**Dust wiper behind a robot's main brush**

- It stops the dust that the brush throws back, so that the suction can take it.
- Datum: the flat underside of the brush guard.
- A rib hangs 2.8 mm down from the guard, 160 mm long and 1.5 mm thick. Its front face is 2.5 mm behind the edge of the brush opening, and the part is carried there.
- The floor is 5 mm below the guard when the brush first touches. It is 3.9 mm below once the bristles have bent under the deck's weight.
- The deck rests on the floor by its own weight only, and the part must not carry it.
- Hard floor and carpet, grit, damp.
- 50,000 a year.

The lip should touch the floor in use, but lightly. At 4.6 mm high it would clear the floor by 0.4 mm when the brush first lands, and would have to bend by 0.7 mm for the deck to settle fully. About 1.8 mm would hang free below the rib, which is too short for a thickness of 1 mm. With EPDM of about 4 MPa and a section of 160 x 1³ / 12 = 13.3 mm⁴, the free edge would buckle only at about π² x 4 x 13.3 / (4 x 1.8²) = 40.5 N, while the deck with brush and motor weighs less than 5 N. So a lip of that height would carry the deck, which the brief forbids, and hold it nearly 0.7 mm too high at the lip. The strip is therefore 3.6 mm high, and 0.8 mm of it hangs below the rib. It clears the floor by 1.4 mm when the brush first lands, and hangs 0.3 mm above a hard floor once the deck has settled, so the light touch is given up; how much fine dust slips through that gap is to be tested.

EPDM stands damp and abrasion. The shape is a plain strip, so I cut it from 1 mm sheet on a steel-rule die; a mould would add nothing.

The strip is 160 mm long, as long as the rib, and is glued to the rib's front face. The glue area is 160 x 2.8 mm, about 450 mm². Thrown dust presses the strip against the rib instead of peeling it off. The corners have a radius of 0.5 mm.

CAD program (build123d, mm):

```python
"""Guard lip. x runs along the rib and y points up: y = 0 is the floor when the brush first touches, y = 5 the guard's underside. The face at z = 0 is glued to the rib."""

from build123d import *

WALL = 2
DRAFT = 1
DECK_RIM = 7
ADD = Mode.ADD


def outline(*corners):
    """A polygon; a corner (x, y, r) is rounded."""
    with BuildSketch() as sketch:
        Polygon(*[c[:2] for c in corners], align=None)
        for x, y, r in (c for c in corners if len(c) == 3):
            fillet(sketch.vertices().sort_by_distance((x, y, 0))[0], r)
    return sketch.sketch


def rect(x0, x1, y0, y1, r=0):
    return outline(*[(x, y, r) if r else (x, y) for x, y in ((x0, y0), (x1, y0), (x1, y1), (x0, y1))])


def pad(sketch, wide, narrow, mode=ADD, draft=DRAFT, on=Plane.XY):
    """Extrudes a sketch from the level where it is widest to where the draft has narrowed it."""
    faces = [f if f.normal_at().Z > 0 else -f for f in sketch.faces()]
    solids = extrude(faces, abs(narrow - wide), taper=draft, mode=Mode.PRIVATE).solids()
    add([on.offset(wide) * (s if narrow > wide else s.mirror(Plane.XY)) for s in solids], mode=mode)


GUARD_Z = DECK_RIM - WALL

with BuildPart() as lip:
    pad(rect(-80, 80, 1.4, GUARD_Z, 0.5), 0, 1, draft=0)  # the deck settles by 1.1 here, which leaves 0.3 above the floor

result = lip.part
```
